- Job: carry the upper end of an air cylinder that works the fingers of a sack gripper.
- Mounts on the side of a slotted beam 80 mm high. Two slots for M8 nuts run along it, 20 mm above and 20 mm below its middle.
- Cylinder pin: 10 mm diameter, lying along the beam, 155 mm out from its side and 10 mm above its middle.
- The cylinder's clevis has a gap of 8.4 mm. Its throat leaves 17.5 mm round the pin's axis.
- The cylinder hangs down from the pin. As it works, it swings from 1° toward the beam to 25° away from it.
- Force: up to 1,170 N up or down, 4,800 cycles a day.
- Dust, rain.
- 600 a year.

The clevis sets the thickness: an 8 mm plate leaves 0.2 mm on each side in the 8.4 mm gap, before its coating. One bent piece of S235 then serves as both foot and arm.

The arm stands edge-on to the cylinder's force, where it is stiffest. It is 76 mm wide at the beam, for 1,170 N × 155 mm = 181 N m, and narrows to 26 mm at the pin. Its rounded tip ends 13 mm beyond the pin, inside the throat.

The foot has two screws, 40 mm apart, one in each slot. They must sit to one side of the arm, so the foot bends as it holds. I estimate 105 MPa there in service and 145 in an emergency stop, still to be tested. The inner bend radius is 12 mm, 1.5 times the thickness. The pin's hole is reamed after bending, so the bend's error doesn't move it.

CAD program (CadQuery, mm):

```python
"""Cylinder bracket. Its foot lies on the beam's side, at z = 0, and Z points away from the beam.
X points up, from the beam's middle; Y runs along the beam, from the arm's outer face.
BEAM_V and PIVOT_V are counted from the gripper's middle, PIVOT_Z from the beam's top."""

import math
import cadquery as cq

BEAM_V = 110
SECTION = 40
BRACKET_T, BRACKET_R = 8, 12  # the cylinder bracket's plate and its bend
PIVOT_V, PIVOT_Z, CLEVIS_PIN = 285, -30, 10
CLEARANCE = {3: 3.4, 4: 4.5, 5: 5.5, 6: 6.6, 8: 9, 10: 11, 12: 13.5, 16: 17.5}

BRACKET_W, BRACKET_FOOT, BRACKET_HEEL = 2 * SECTION - 4, 54, BRACKET_R + BRACKET_T
BRACKET_REACH, BRACKET_X = PIVOT_V - BEAM_V - SECTION / 2, PIVOT_Z + SECTION


def bend_point(radius):
    """The middle of a bend's arc, in Y and Z."""
    p = BRACKET_HEEL - radius * math.sqrt(0.5)
    return (p, p)


# The foot and the bend
foot = (
    cq.Workplane("YZ")
    .moveTo(BRACKET_HEEL, 0)
    .lineTo(BRACKET_FOOT, 0)
    .lineTo(BRACKET_FOOT, BRACKET_T)
    .lineTo(BRACKET_HEEL, BRACKET_T)
    .threePointArc(bend_point(BRACKET_R), (BRACKET_T, BRACKET_HEEL))
    .lineTo(0, BRACKET_HEEL)
    .threePointArc(bend_point(BRACKET_HEEL), (BRACKET_HEEL, 0))
    .close()
    .extrude(BRACKET_W / 2, both=True)
    .edges("|Z and >Y")
    .fillet(5)
    .faces("<Z")
    .workplane(origin=(0, BRACKET_HEEL + 8, 0))
    .rarray(SECTION, 1, 2, 1)
    .hole(CLEARANCE[8])
)

# The leg, which narrows toward the clevis pin
s, tip = BRACKET_W / 2, BRACKET_REACH + 13
neck, shoulder = tip - 50, BRACKET_HEEL + 22
leg = (
    cq.Workplane("XZ")
    .polyline([
        (BRACKET_X - 13, tip), (BRACKET_X + 13, tip), (BRACKET_X + 13, neck), (s, shoulder),
        (s, BRACKET_HEEL), (-s, BRACKET_HEEL), (-s, shoulder), (BRACKET_X - 13, neck),
    ])
    .close()
    .extrude(-BRACKET_T)
)
for z, radius in ((neck, 30), (shoulder, 10), (tip, 12)):
    leg = leg.edges("|Y").filter(lambda e: abs(e.Center().z - z) < 0.01).fillet(radius)
leg = leg.faces("<Y").workplane(origin=(BRACKET_X, 0, BRACKET_REACH)).hole(CLEVIS_PIN)

result = foot.union(leg)
```
